- Job: finish the sloping front edge of a foamed ice bin, seat its door and carry the hinge.
- Datum: the hinge axis. The door's face slopes 20° from vertical.
- Skins: 760 mm wide outside, ending on a sloping plane 63 mm behind the axis. Their top edge is 19 mm above the axis, the bin's front 77 mm ahead and the sill 377 mm below. The top edge turns into the slope with a 70 mm radius. Corner trims of 22 mm radius join the side skins to the front and end at the sill.
- Liner: 682 mm wide outside with a 3 mm wall, ending on the same sloping plane as the skins.
- The machine above has its underside 23 mm above the axis. Its gasket ends 158 mm behind the axis.
- Door: 756 mm wide, back face 32 mm behind the axis, reaching 400 mm down the slope. It is notched beyond ±340.5 mm from the middle, from 19 mm below the axis upward.
- Pins: 8 × 60 mm, inward from ±377.5 mm.
- Opening for a scoop: at least 600 × 200 mm.
- Load: 3 kg door plus 100 N pull, 65 N per pin at ±336 mm.
- Cold inside, wash water outside; 1,500 a year.

One part has to cap the skins, form the seat and hold two pins in line. At 1,500 a year a mould replaces a good deal of folding and welding, so I choose black ABS, injection moulded with 4 mm walls.

The mould opens square to the sloping face, with 0.6° of draft on the sides. The frame stands 31 mm deep between the skins' edge and the door's seat. Its opening is about 675 × 240 mm. The top wall runs back to the gasket, so the joint below the machine is covered.

A lug 36 mm wide rises at each top corner, inside the door's notch. It is hollow, to keep the wall even, and the pin passes through both of its side walls. With the load 8 mm beyond the inner wall's middle, that wall takes 81 N over 8 × 4 mm, or 2.5 MPa. The 8 mm holes are drilled in line after moulding, which avoids side cores.

The part in OpenSCAD (millimetres):

```openscad
// Door frame.
//
// The result has x along the hinge axis, y up the door's slope and z out of it.
// The bin's coordinates start at the middle of its back's lower edge, with y to the rear and z up.

$fn = 96;

WIDTH = 760;
HALF = WIDTH / 2;
BIN_D = 825;
BIN_H = 976;
SILL = 580;
TRIM_R = 22;
GASKET = 4;
HINGE_Y = -748;
HINGE_Z = 957;
SLOPE = 20;
FRAME_FACE = -32;
FRAME_EDGE = -63;
FRAME_WALL = 4;
FRAME_BACK = -590;
SHOULDER_R = 70;
WINDOW_X = 337;
WINDOW_TOP = -42;
WINDOW_FOOT = -280;
LUG_X = 360;
LUG_W = 36;
LUG_R = 15;
PIN_D = 8;
DRAFT = 0.6;
GATE_EDGE = (FRAME_WALL - BIN_D - HINGE_Y) * sin(SLOPE) + (SILL - HINGE_Z) * cos(SLOPE);
eps = 0.1;

// Bin y at which the sloping plane `level` reaches the height z.
function slope_y(level, z) = HINGE_Y + ((z - HINGE_Z) * sin(SLOPE) - level) / cos(SLOPE);

// Bin height at which the sloping plane `level` reaches y.
function slope_z(level, y) = HINGE_Z + ((y - HINGE_Y) * cos(SLOPE) + level) / sin(SLOPE);

// Arc that rounds a corner between the sides that face the angles `from` and `to`.
function rounded(corner, r, from, to, steps = 24) =
    let (
        mid = (from + to) / 2,
        centre = corner - r / cos((to - from) / 2) * [cos(mid), sin(mid)]
    )
    [for (i = [0 : steps])
        let (a = from + (to - from) * i / steps)
        centre + r * [cos(a), sin(a)]];

// From the hinge's coordinates to the bin's.
module on_hinge() {
    translate([0, HINGE_Y, HINGE_Z]) rotate([90 - SLOPE, 0, 0]) children();
}

// From the bin's coordinates to the hinge's.
module from_hinge() {
    rotate([SLOPE - 90, 0, 0]) translate([0, -HINGE_Y, -HINGE_Z]) children();
}

// Extrudes a profile, drawn in y and z, to both sides along x.
module along_x(half) {
    rotate([90, 0, 90]) linear_extrude(height = 2 * half, center = true) children();
}

// A block with upright edges of radius r1 at the foot and r2 at the top.
module rounded_block(width, length, height, r1, r2) {
    hull()
        for (x = [-1, 1], y = [-1, 1])
            translate([x * (width / 2 - r1), y * (length / 2 - r1), 0])
                cylinder(h = height, r1 = r1, r2 = r2);
}

// A rounded block on the slope that narrows outward (or widens, if it is drawn inward).
module drafted(width, length, radius, middle, start, end) {
    height = abs(end - start);
    on_hinge()
        translate([0, middle, start])
            rotate([end < start ? 180 : 0, 0, 0])
                rounded_block(width, length, height, radius, radius - height * tan(DRAFT));
}

// The frame as a solid block, in the bin's coordinates; with an inset, the room behind its walls.
// `over` lengthens it past the open back and sill.
module frame_form(inset, over = 0) {
    top = BIN_H + GASKET - inset;
    front = inset - BIN_D;
    face = FRAME_FACE - inset;
    back = FRAME_BACK + over;
    foot = SILL - over;
    shoulder = [slope_y(face, top), top];
    nose = [front, slope_z(face, front)];
    trim_r = TRIM_R + 1.5 - inset;

    difference() {
        intersection() {
            along_x(HALF + 5)
                polygon(concat(
                    [[back, foot], [back, top]],
                    rounded(shoulder, 10 - inset, 90, 180 - SLOPE),
                    rounded(nose, 60 - inset, 180 - SLOPE, 180),
                    [[front, foot]]
                ));
            // the corners run on from the trims
            translate([0, -BIN_D / 2, foot])
                rounded_block(WIDTH + 3 - 2 * inset, BIN_D - 2 * inset, BIN_H, trim_r, trim_r);
            // sides
            drafted(WIDTH + 4 - 2 * inset, 1600, 5, 0, FRAME_EDGE - 190, 20);
        }
        // window
        drafted(
            2 * (WINDOW_X + inset) + 1.4,
            WINDOW_TOP - WINDOW_FOOT + 2 * inset + 1.4,
            16 + inset,
            (WINDOW_TOP + WINDOW_FOOT) / 2,
            0,
            FRAME_EDGE - 10
        );
    }
}

// Both hinge lugs, in the bin's coordinates.
module lug_form(inset) {
    r = LUG_R - inset;
    foot = FRAME_FACE - inset - 3;
    width = LUG_W - 2 * inset;
    length = 4 * LUG_R;
    height = r - foot + 1;
    narrowing = 2 * height * tan(DRAFT);

    on_hinge()
        for (side = [0, 1])
            mirror([side, 0, 0])
                translate([LUG_X, 0, 0])
                    intersection() {
                        along_x(LUG_W) {
                            circle(r);
                            polygon([[-r - 1, foot], [-r, 0], [r, 0], [r + 1, foot]]);
                        }
                        translate([0, 0, foot])
                            linear_extrude(
                                height = height,
                                scale = [1 - narrowing / width, 1 - narrowing / length]
                            )
                                square([width, length], center = true);
                    }
}

// The bin's body, which the frame caps, and the room inside the frame.
module behind_frame() {
    seam = TRIM_R - BIN_D;
    shoulder = slope_y(FRAME_EDGE, BIN_H);

    along_x(HALF + 100)
        polygon(concat(
            [[0, 0], [0, BIN_H]],
            rounded([shoulder, BIN_H], SHOULDER_R, 90, 180 - SLOPE),
            [[seam, slope_z(FRAME_EDGE, seam)], [seam, 0]]
        ));
    frame_form(FRAME_WALL, eps);
    lug_form(FRAME_WALL);
}

// The frame, from the hinge.
module frame_moulding() {
    difference() {
        from_hinge()
            difference() {
                union() {
                    frame_form(0);
                    lug_form(0);
                }
                behind_frame();
            }
        // the sill's edge is parallel to the draw, for the gate
        translate([-500, GATE_EDGE - 200, -500]) cube([1000, 200, 1000]);
    }
}

module pin() {
    along_x(HALF) circle(d = PIN_D);
}

difference() {
    frame_moulding();
    pin();
}
```
